Above a serving robot's top tray, steel beam, tube ends and cables are still open to view from below. Close them off. Datum: floor midway between the wheels, x forward, z up, mm; everything here leans back 7.5° about the line x 29 at z 0.

- Uprights, 50 wide: inner faces y ±203 up to z 1,030, then curving inward to meet the beam, which is 88 wide and ends at y ±122; lowest metal there z 1,085.
- Cap above, 95 wide, wall 2.5: outer face y ±222.5 at z 961, ±221 at 1,068, then straight to (±126, 1,128). Its four bosses for 2.9 tapping screws end at z 1,101, x −80 and −152, y ±140, and point down the lean.
- Side skins: faces y ±200, 91 wide, ending at z 951.4.
- Dishes: keep above z 1,030 between y ±160.

Steam and wiping, no load but its own weight. 3,000 a year.

The piece is an upside-down U that closes the arch from below: a trough under the beam with a leg down each upright. PC-ABS stands steam and wiping, and a 2.5 mm wall is enough for a cover that carries only itself.

The legs start at y = ±200, in line with the side skins, and leave 0.5 mm to the uprights. They begin 0.8 mm above the skins, which can then grow. A draft of 0.6° lets the piece leave the mould along the lean. The underside lies at z = 1,058 and dips to 1,048 in the middle, so dishes keep their room.

It is open upward and outward, where the cap closes it, and its edges stay 0.2 mm inside the cap's wall. At its foot it is 1.6 mm narrower than the cap on each side, so a small mismatch doesn't show. Four deep wells take the screw heads up to the cap's bosses. Short screws then hold it, and the heads stay out of sight.

The part in build123d (millimetres):

```python
"""Beam cover."""

import math
from build123d import *

WALL = 2.5
GAP = 0.2
SIDES = (1, -1)  # left, right
LEAN, ARCH_X, ARCH_W = 7.5, 29, 95
ARCH_Z, ARCH_TOP_Y, SHOULDER_Z = 1128, 126, 1068
NARROW_Y = 222.5
SEAM_Z = 961
INNER_NARROW_Y = 200
INNER_SEAM_Z = 952
BEAM_Z, BELLY_Z, BELLY_Y = 1058, 1048, (75, 105)
SKIN_SCREW_A = 36
BEAM_SCREW_Y, BEAM_SCREW_Z = 140, 1099


def sin(degrees):
    return math.sin(math.radians(degrees))


def cos(degrees):
    return math.cos(math.radians(degrees))


def tan(degrees):
    return math.tan(math.radians(degrees))


def arch_x(z, a=0.0):
    """x of the arch at height z, a ahead of its middle plane."""
    return ARCH_X - z * tan(LEAN) + a / cos(LEAN)


def along(z):
    """Length up the arch's middle plane to height z."""
    return z / cos(LEAN)


ARCH = Plane((ARCH_X, 0, 0), x_dir=(cos(LEAN), 0, sin(LEAN)), z_dir=(-sin(LEAN), 0, cos(LEAN)))  # x fore and aft, z up the uprights
FOOT_DRAFT = 0.6


def facing(point, way, x_dir=None):
    return Plane(point, x_dir=x_dir, z_dir=way)


def outline(points):
    """A face through (x, y) or (x, y, corner radius)."""
    with BuildSketch() as sketch:
        Polygon(*[p[:2] for p in points], align=None)
        for p in points:
            if len(p) > 2 and p[2]:
                fillet(sketch.vertices().sort_by_distance((*p[:2], 0))[0], p[2])
    return sketch.face()


def beside(points, distance):
    """The line that runs at a distance to the left of (x, y, radius) points; the radii stay concentric."""
    spots = [Vector(p[:2]) for p in points]
    ways = [(b - a).normalized() for a, b in zip(spots, spots[1:])]
    moved = []
    for point, spot, before, after in zip(points, spots, [ways[0], *ways], [*ways, ways[-1]]):
        to = spot + Vector(-before.Y - after.Y, before.X + after.X) * (distance / (1 + before.dot(after)))
        moved.append((to.X, to.Y, point[2] - math.copysign(1, before.cross(after).Z) * distance if len(point) > 2 and point[2] else 0))
    return moved


def prism(plane, face, start, end):
    """A face of the plane, drawn along its normal from start to end."""
    return Solid.extrude(plane.offset(start) * face, plane.z_dir * (end - start))


def across(face, y0, y1):
    """A face in x and z, drawn across the robot."""
    return prism(Plane.XZ, face, -y1, -y0)


def lengthwise(face, x0=-300, x1=300):
    """A face in y and z, drawn along the robot."""
    return prism(Plane.YZ, face, x0, x1)


def peg(plane, diameter, length, angle=0.0):
    """A round boss or core pin that stands on the plane and narrows by its draft."""
    if not angle:
        return Solid.make_cylinder(diameter / 2, length, plane)
    return Solid.make_cone(diameter / 2, diameter / 2 - length * tan(angle), length, plane)


def leaning(half_low, half_high, z0, z1):
    """The slab that the arch lies in, with its half widths at two heights."""
    return across(outline([(arch_x(z0, -half_low), z0), (arch_x(z0, half_low), z0), (arch_x(z1, half_high), z1), (arch_x(z1, -half_high), z1)]), -300, 300)


def cap_line(low=SEAM_Z + GAP):
    """The arch's outer face, from the left leg over the top."""
    leg = lambda z: NARROW_Y - (z - SEAM_Z) * tan(FOOT_DRAFT)
    left = [(leg(low), low, 0), (leg(SHOULDER_Z), SHOULDER_Z, 28), (ARCH_TOP_Y, ARCH_Z, 24)]
    return left + [(-y, z, r) for y, z, r in left[::-1]]


def on_arch(a, y, s):
    """A plane square to the uprights."""
    return facing(ARCH.from_local_coords((a, y, s)), ARCH.z_dir, ARCH.x_dir)


def down_arch(a, y, s):
    return facing(ARCH.from_local_coords((a, y, s)), -ARCH.z_dir, ARCH.x_dir)


def beam_screws():
    """a, y and s of the screws that draw the beam cover up to the cap."""
    return [(k * SKIN_SCREW_A, side * BEAM_SCREW_Y, along(BEAM_SCREW_Z) - k * SKIN_SCREW_A * tan(LEAN)) for k in SIDES for side in SIDES]


def beam_body(inset=0.0, past=0.0, top=ARCH_Z + 2):
    """The beam cover's body, open upward and outward."""
    low = INNER_SEAM_Z + GAP
    leg = lambda z: INNER_NARROW_Y - (z - low) * tan(FOOT_DRAFT)
    left = [(leg(low - past), low - past, 0), (leg(BEAM_Z), BEAM_Z, 30), (BELLY_Y[1], BEAM_Z, 30), (BELLY_Y[0], BELLY_Z, 30)]
    line = beside(left + [(-y, z, r) for y, z, r in left[::-1]], -inset)
    half = lambda z: ARCH_W / 2 - 1.6 - inset + (z - low) * tan(FOOT_DRAFT)
    return lengthwise(outline([*line, (-280, line[-1][1]), (-280, top), (280, top), (280, line[0][1])])).intersect(leaning(half(880), half(1200), 880, 1200)).solid()


def beam_wells(wall=0.0):
    return [peg(down_arch(a, y, s + wall), 6.2 + 2 * wall, along(BEAM_SCREW_Z - BEAM_Z) + (0.8 if wall else 2), -0.6) for a, y, s in beam_screws()]


under = beside(cap_line(INNER_SEAM_Z - 1), WALL + GAP)
with BuildPart() as cover:
    add(beam_body())
    add(beam_body(WALL, 1, ARCH_Z + 3), mode=Mode.SUBTRACT)
    add(lengthwise(outline(under)), mode=Mode.INTERSECT)
    add(beam_wells(2))
    add(beam_wells(), mode=Mode.SUBTRACT)
    for a, y, s in beam_screws():
        add(peg(on_arch(a, y, s), 3.2, 2), mode=Mode.SUBTRACT)

result = cover.part
```
